This is the right-hand side of a 1U rack shelf that hangs from the front posts only; 20,000 a year, used indoors. Measure from the rack's centre line, the panel's front plane and the panel's bottom edge. The panel ends at 241.3 mm and is 43.66 mm high. M6 screws with 12 mm washers sit at 232.55 mm, 5.96 and 37.71 mm up, and the post begins at 225 mm. A ball slide, 41 mm high and 305 mm long from 46 mm back, bears against the bracket at 217 mm with its underside 2.5 mm up. Its two M4 studs, 214 and 310 mm back and 23 mm up, take 4.5 mm nuts outside. A rear wall lies at 356.6 mm; its M4 screws come from behind at 207.5 mm, 6.83 and 36.83 mm up. The bracket carries 16 N m from the load. A bumper also strikes it rearward, 354.1 mm back, with about 420 N.

The ear decides the sheet. 16 N m over 31.75 mm pulls the lower screw with 500 N, and the edge of its washer is 8.3 mm from the web's middle. If about 20 mm of height works, that gives 200 MPa in 2.5 mm sheet and 550 MPa in 1.5 mm. I use 2.5 mm S355, blanked, folded at a 3.75 mm inside radius and powder coated.

The web's outer face is then at 219.5 mm, and the nuts end at 224 mm, 1 mm short of the post. A 12 mm ledge folded from the bottom carries the slide. It starts 10 mm back, with a relief slot just behind the ear's bend, so the two folds don't tear each other.

At the rear a 19 mm flange backs the bumper and holds two clinch nuts in 5.4 mm holes, since the sheet is too thin for a good M4 thread. These holes lie 7 mm from the flange's free edge, and an M4 clinch nut needs 6.9 mm. An 18 mm flange would leave 6 mm, 0.9 mm too little, and the edge could bulge when the nut is pressed in. To the top and bottom edges the wall's screws leave 6.83 mm, 1% less than the nut needs, which I accept. The stud holes are 5 mm, which leaves play to set the slide. The rack slots are 12 x 7 mm.

The model, in CadQuery:

```python
"""Right bracket."""

import cadquery as cq

PANEL_W, PANEL_H, RACK_X, RACK_Z = 482.6, 43.66, 465.1, 31.75
DEPTH = 360
SLOT = (12, 7)  # for M6 rack screws
SHEET_T = 1.2  # rear wall, 1.3 with the coat
SCREW_HOLE = 5
CLINCH_HOLE = 5.4
HEAD_H = 2.2
BRACKET_T, BRACKET_R = 2.5, 3.75  # so that the ear carries 16 N m on M6 washers of 12
WEB_OUT = 219.5
WEB_IN = WEB_OUT - BRACKET_T
LEDGE_W, LEDGE_REAR = 12, 346  # bottom flange, on which the slide lies
LEDGE_FRONT = 10  # its relief lies just behind the ear's bend
REAR_FLANGE_W, CORNER_R, LEDGE_RELIEF, LEDGE_RELIEF_H = 19, 3, 3, 7.5  # the flange's free edge lies 7 mm from the clinch nuts' centres
WALL_Y = DEPTH - HEAD_H  # its back; the screw heads lie within the depth
WALL_SCREW_X, WALL_SCREW_PITCH = 207.5, 30
SLIDE_H = 41
SLIDE_Z = BRACKET_T + SLIDE_H / 2
OUTER_STUD_Y = (214, 310)
RACK_SLOT_Z = [(PANEL_H + side * RACK_Z) / 2 for side in (-1, 1)]
WALL_SCREW_Z = [(PANEL_H + side * WALL_SCREW_PITCH) / 2 for side in (-1, 1)]
FLANGE_Y = WALL_Y - SHEET_T - BRACKET_T  # front face of the brackets' rear flanges


def bend(sheet, inside, outside):
    """Round the bends of a sheet, given the midpoints of their inside and outside edges."""
    for points, radius in ((inside, BRACKET_R), (outside, BRACKET_R + BRACKET_T)):
        for point in points:
            sheet = sheet.edges(cq.selectors.NearestToPointSelector(point)).fillet(radius)
    return sheet


# ear, web and rear flange
bracket = (
    cq.Workplane("XY")
    .polyline([
        (PANEL_W / 2, 0),
        (WEB_IN, 0),
        (WEB_IN, FLANGE_Y),
        (WEB_OUT - REAR_FLANGE_W, FLANGE_Y),
        (WEB_OUT - REAR_FLANGE_W, FLANGE_Y + BRACKET_T),
        (WEB_OUT, FLANGE_Y + BRACKET_T),
        (WEB_OUT, BRACKET_T),
        (PANEL_W / 2, BRACKET_T),
    ])
    .close()
    .extrude(PANEL_H)
)
bracket = bend(
    bracket,
    inside=[(WEB_OUT, BRACKET_T, PANEL_H / 2), (WEB_IN, FLANGE_Y, PANEL_H / 2)],
    outside=[(WEB_IN, 0, PANEL_H / 2), (WEB_OUT, FLANGE_Y + BRACKET_T, PANEL_H / 2)],
)
bracket = bracket.edges("|Y and (<X or >X)").fillet(CORNER_R)

# the ledge's fold and its reliefs
ledge_mid = (LEDGE_FRONT + LEDGE_REAR) / 2
bracket = (
    bracket
    .copyWorkplane(cq.Workplane("YZ"))
    .center(ledge_mid, 0)
    .rect(LEDGE_REAR - LEDGE_FRONT, 2 * LEDGE_RELIEF_H)
    .cutBlind(WEB_OUT)
    .copyWorkplane(cq.Workplane("YZ"))
    .pushPoints([(LEDGE_FRONT - LEDGE_RELIEF / 2, 0), (LEDGE_REAR + LEDGE_RELIEF / 2, 0)])
    .slot2D(2 * LEDGE_RELIEF_H, LEDGE_RELIEF, 90)
    .cutBlind(WEB_OUT)
)

ledge = (
    cq.Workplane("XZ", origin=(0, LEDGE_REAR, 0))
    .polyline([
        (WEB_OUT - LEDGE_W, 0),
        (WEB_OUT, 0),
        (WEB_OUT, PANEL_H),
        (WEB_IN, PANEL_H),
        (WEB_IN, BRACKET_T),
        (WEB_OUT - LEDGE_W, BRACKET_T),
    ])
    .close()
    .extrude(LEDGE_REAR - LEDGE_FRONT)
)
ledge = bend(ledge, inside=[(WEB_IN, ledge_mid, BRACKET_T)], outside=[(WEB_OUT, ledge_mid, 0)])
ledge = ledge.edges("|Z and <X").fillet(CORNER_R)
bracket = bracket.union(ledge)

# rack slots, wall screws and slide studs
result = (
    bracket
    .copyWorkplane(cq.Workplane("XZ"))
    .pushPoints([(RACK_X / 2, z) for z in RACK_SLOT_Z])
    .slot2D(*SLOT)
    .cutBlind(-DEPTH)
    .copyWorkplane(cq.Workplane("XZ"))
    .pushPoints([(WALL_SCREW_X, z) for z in WALL_SCREW_Z])
    .circle(CLINCH_HOLE / 2)
    .cutBlind(-DEPTH)
    .copyWorkplane(cq.Workplane("YZ"))
    .pushPoints([(y, SLIDE_Z) for y in OUTER_STUD_Y])
    .circle(SCREW_HOLE / 2)
    .cutBlind(WEB_OUT)
)
```
